A press brake's control pendant hangs from a swinging arm, and one upright member has to join the arm's elbow to the pendant's swivel, with the cables inside. Downward from the elbow's axis, its socket of 70.4 x 50.4 mm with R6 corners begins at 69 mm and ends in a seat at 40; two M5 screws pass its broad wall at 56, ±16 mm from the middle. A round spigot of 41.6 mm comes up inside from below, as far as 172 mm, and has M6 threads on the same side at 187 and 217. The swivel's turning collar starts at 233. The pendant weighs about 15 kg, and someone may pull its handle with 200 N, 760 mm below the socket's mouth. Plan for 200 yearly.

Rectangular tube does all of this at once: it fills the socket so it can't turn, and it hides the cables. I take 70 x 50 mm with a 4 mm wall in S235.

At its nominal size the wall suits both joints. It leaves 42 mm inside for the 41.6 mm spigot, and it holds five turns of an M5 thread, so the elbow's screws need no nuts in a closed tube. Strength isn't critical: 200 N at 760 mm is 152 Nm, about 11 N/mm² across the narrow side.

The spigot's screws load the wall more. Across the broad side the spigot has 10 mm free on either hand, so only its two screws, 30 mm apart, hold it against the same pull: 200 N at 627 mm is 125 Nm, 4.2 kN on each screw and about 175 N/mm² where it bears on the wall, or 194 where that is rolled 0.4 mm thin, against a yield of 235. That holds, but the screws can slip 0.3 mm in their holes, so they go in with threadlocker.

Straight from the mill, the tube doesn't surely fit. Rolled tube may be 0.5 to 0.7 mm off on its sides and 0.4 mm on its wall, and has a weld seam inside, while the socket and the spigot each leave only 0.4 mm. So the top 30 mm is milled all round to no more than 70 x 50 mm outside, with corners no sharper than R6, and the lowest 62 mm is bored to 42 mm. At worst the milling leaves 3.35 mm of wall for the M5 threads, still four turns. A tube rolled small could have 1.1 mm of play across the socket's broad side and 0.9 mm across its narrow side. So at assembly steel shim, glued half to each narrow side, brings it back to 70 mm, and shim on the broad side away from the screws brings it back to 50. The model below has these finished sizes; they are also the tube's nominal ones, so neither cut shows in it.

The tube is 192 mm long, from the elbow's seat to 1 mm above the turning collar.

All holes are in one broad face, so it is drilled in a single clamping: two M5 threads 16 mm from the top, and two 6.6 mm clearance holes 15 and 45 mm from the bottom for the spigot's screws. After sawing, machining the ends, drilling and tapping it is powder coated, with the M5 threads and the lower end plugged.

The part in CadQuery (millimetres):

```python
"""Drop tube. Origin in the middle of its lower end, 232 mm below the elbow's axis; +Z points up to the elbow."""

import cadquery as cq

ARM_H = 70
ARM_W = 50
ARM_WALL = 4
ARM_CORNER = 6
ELBOW_SEAT = 40
DROP_END = 232
ARM_SCREW = 16
ELBOW_SCREW = 56
SPIGOT_SCREWS = (15, 45)
CLEAR = {3: 3.4, 4: 4.5, 5: 5.5, 6: 6.6, 8: 9, 10: 11, 12: 13.5, 16: 17.5, 20: 22}


def both(half):
    return (-half, half)


def box_tube(w, h, wall, r, length):
    outer = cq.Workplane("XY").rect(w, h).extrude(length).edges("|Z").fillet(r)
    inner = (
        cq.Workplane("XY")
        .rect(w - 2 * wall, h - 2 * wall)
        .extrude(length)
        .edges("|Z")
        .fillet(r - wall)
    )
    return outer.cut(inner)


def drill(points, d):
    """Drills for the +Y wall, at points (x, z)."""
    return (
        cq.Workplane("XZ", origin=(0, ARM_W / 2, 0))
        .pushPoints(points)
        .circle(d / 2)
        .extrude(ARM_WALL)
    )


length = DROP_END - ELBOW_SEAT

# Rolled tube strays from these sizes: the top 30 is milled to 70 x 50, corners no sharper than R6, the lowest 62 bored to 42
result = (
    box_tube(ARM_H, ARM_W, ARM_WALL, ARM_CORNER, length)
    .cut(drill([(x, DROP_END - ELBOW_SCREW) for x in both(ARM_SCREW)], 5))
    .cut(drill([(0, z) for z in SPIGOT_SCREWS], CLEAR[6]))
)
```
